- Stiffens the folded upright that carries one end of a gantry beam. Each upright takes a pair.
- Datum: the corner between the upright's inside face and the truck plate that it stands on. The upright is 6 mm thick and 176 mm wide there.
- Its top flange has its underside 158 mm up, reaches 88 mm out and has an 8 mm inside bend radius. The beam's bolts stand up to 71 mm out.
- A weld fillet fills the lower corner.
- Loads for each upright: 400 N down, 58 mm out; 100 N sideways at the flange.
- Room: 43 to 54 mm from the upright's middle, between a motor and a sheet cover.
- A swinging motor plate and its screw need the space from 50 to 78 mm out, up to 20 mm high.
- Yearly need: 400.

The upright alone is a 6 mm plate bent across its thin direction. At its foot I is only 176 × 6³ / 12 = 3170 mm⁴. Two ribs 20 mm deep raise that to about 44 000 mm⁴, so the beam's overhung weight tilts it far less.

Each rib is a flat laser-cut piece of 6 mm S235, welded to the upright and the truck plate. It fits the 11 mm space between motor and cover, 1 mm from the cover.

It is 158 mm tall to meet the flange, and 84 mm wide at the top, which takes it past the outermost beam bolts. At the bottom it narrows to 20 mm. A full rectangle would stand in the way of the swinging motor plate.

The upper corner is cut off by 10 mm to clear the bend radius, and the lower one by 6 mm to clear the weld.

CAD program (build123d, mm):

```python
"""Gusset. Joins an upright's web and flange to its truck's top plate, from the corner between web and plate."""

from build123d import *

PLATE = 6
TUBE_H = 100
RAIL_Z = 774
BEAM_Z = 1055
FOOT_T = 8
FOOT_TOP = BEAM_Z - TUBE_H / 2
FOOT_Z = FOOT_TOP - FOOT_T
TRUCK_GAP = 3
DECK_IN = TUBE_H / 2 + TRUCK_GAP
DECK_OUT = DECK_IN + PLATE
UPRIGHT_TOP = FOOT_Z - RAIL_Z
GUSSET_FOOT = 20
GUSSET_HEAD = 84
GUSSET_SNIPE = 10


def outline(corners):
    """A flat shape through corners (x, y) or (x, y, radius)."""
    with BuildSketch() as shape:
        Polygon(*[c[:2] for c in corners], align=None)
        for x, y, radius in [c for c in corners if len(c) == 3]:
            fillet(shape.vertices().sort_by_distance((x, y, 0))[0], radius)
    return shape.sketch


top = UPRIGHT_TOP - PLATE - DECK_OUT
with BuildPart() as gusset:
    with BuildSketch():
        add(outline([(0, PLATE), (PLATE, 0), (GUSSET_FOOT, 0), (GUSSET_HEAD, top - GUSSET_FOOT, 10), (GUSSET_HEAD, top), (GUSSET_SNIPE, top), (0, top - GUSSET_SNIPE)]))
    extrude(amount=PLATE)

result = gusset.part
```
